Behind the column of a measuring rig runs an open cable duct, 58 mm wide and 20 mm deep, from 22 to 245 mm above the foot of an aluminium rail that is 80 mm wide and 257 mm high; this part closes it and comes off for service. Four moving leads enter 15 mm to one side of the rail's middle and 76 mm above its foot, through a bought rubber grommet with an 18 mm bore and a groove 22 mm in diameter for 1.5 mm sheet, and two clips for cable bundles, with holes for M3 screws, must be held 33 mm to either side of the middle at a height of 108.5 mm. Loads are only the tug of light cables, the place is a laboratory, and the yearly need is one.

The grommet's groove sets the thickness at 1.5 mm. Flat 5052-H32 sheet, laser cut and anodised, is stiff enough for cable tugs once it is screwed along both edges.

At 76 × 252 mm the cover laps the duct by 9 mm on each side and stays 2 mm inside the rail's sides. The corners are rounded by 3 mm.

Six 3.4 mm holes stand at 33 mm from the middle, over the solid edges of the rail. The rows lie 34.5, 108.5 and 222.5 mm above the foot. The middle row is off centre on purpose: its two screws also hold the cable clips, so the clips need no threads of their own.

The 22 mm grommet hole reaches 26 mm from the middle, inside the duct's edge at 29 mm.

The part in FreeCAD (millimetres):

```python
"""Rail cover, drawn lying flat: x from the rail's middle, y up from its foot, z = 0 on the outer face."""

import FreeCAD as App
import Part
from FreeCAD import Vector

CLEAR = {2: 2.4, 2.5: 2.9, 3: 3.4, 4: 4.5, 5: 5.5, 6: 6.6, 8: 9}  # ISO 273, medium
TAIL_BLOCK_T, MOTOR_BLOCK_T = 14, 23
Z_SPAN = 219
TAIL_GAP = 1  # from the rail's foot to the lower of the two blocks on its front
RAIL_L = TAIL_GAP + TAIL_BLOCK_T + Z_SPAN + MOTOR_BLOCK_T
RAIL_COVER_W, RAIL_COVER_L, RAIL_COVER_T, RAIL_COVER_R = 76, 252, 1.5, 3
RAIL_COVER_SCREWS = [(x, RAIL_L / 2 + z) for x in (-33, 33) for z in (-94, -20, 94)]
GROMMET_AT = (15, 76)
GROMMET_HOLE = 22

plate = Part.makeBox(
    RAIL_COVER_W, RAIL_COVER_L, RAIL_COVER_T,
    Vector(-RAIL_COVER_W / 2, RAIL_L / 2 - RAIL_COVER_L / 2, 0),
)
corners = [e for e in plate.Edges if e.BoundBox.ZLength > RAIL_COVER_T / 2]
plate = plate.makeFillet(RAIL_COVER_R, corners)

holes = [Part.makeCylinder(CLEAR[3] / 2, RAIL_COVER_T, Vector(x, y, 0)) for x, y in RAIL_COVER_SCREWS]
holes.append(Part.makeCylinder(GROMMET_HOLE / 2, RAIL_COVER_T, Vector(*GROMMET_AT, 0)))

result = plate.cut(holes)
Part.show(result)
```
